- Fixed stop on a robot's upper arm, struck by two rubber-like pads at the ends of the elbow's travel.
- Datum: middle of the floor of a milled slot in the aluminium arm; x along the slot, outward.
- Slot: 20.04 wide, straight for 37, with 4.5 corners beyond; side walls about 4 high.
- The arm has one M6 thread in the floor, at x = 10.
- Pads sweep x = -19 to -8, from 8 to 24 above the floor, and hit either long side.
- Blow: 9 J, about 3 kN at 16 above the floor.
- It must come off for repair. Yearly need: 1,500.

A plain block does this if the slot carries the blow. Bright C45 bar of 20 x 25 fits the slot as bought, so the part is only sawn to 37 mm, stepped, drilled and blackened.

The slot's wall takes 3,000 / (37 × 4) = 20 MPa on average, but the pads meet the head at x = -18.5 to -8, about 13 mm from the slot's middle, so the pressure gathers at the inner end. If one wall takes it all, it bears on 3 × (18.5 - 13.25) = 16 mm and peaks at 2 × 3,000 / (16 × 4) = 94 MPa. Cast A356 in the T6 state yields at about 165 MPa or more, so the wall holds if the arm is so treated. The blow also tries to tip the block: 3 kN × 16 mm over a 10 mm half-width asks 4.8 kN of the screw, and a tight M6 has more.

The head is 25 high, just above the pads' top edge at 24, and 20 long, from x = -18.5 to 1.5. The outer 17 mm is cut down to 12 high and carries the screw, outside the pads' sweep. The screw's head is sunk 6.5 mm, so an M6 x 20 reaches 14.5 mm into the arm.

The model, in CadQuery:

```python
"""Stop block."""

import cadquery as cq

STOP_BLOCK = (37, 20, 25)
STOP_TAIL = (17, 12)
STOP_SCREW = {"thread": 6, "circle": 20, "clear": 6.6, "sink": 11}


def sink_for(bolts):
    return bolts["thread"] + 0.5


(long, wide, high), (tail, tail_high) = STOP_BLOCK, STOP_TAIL

# the walls of its slot in the upper arm take the blow, and its screw holds it down
stop = cq.Workplane("XY").box(long, wide, high, centered=(True, True, False))
stop = stop.cut(
    cq.Workplane("XY", origin=(long / 2 - tail, 0, tail_high))
    .box(tail, wide, high, centered=(False, True, False))
)

# Clearance hole for the screw, counterbored for its head
stop = (
    stop.copyWorkplane(cq.Workplane("XY", origin=(0, 0, tail_high)))
    .pushPoints([(STOP_SCREW["circle"] / 2, 0)])
    .cboreHole(STOP_SCREW["clear"], STOP_SCREW["sink"], sink_for(STOP_SCREW))
)

result = stop
```
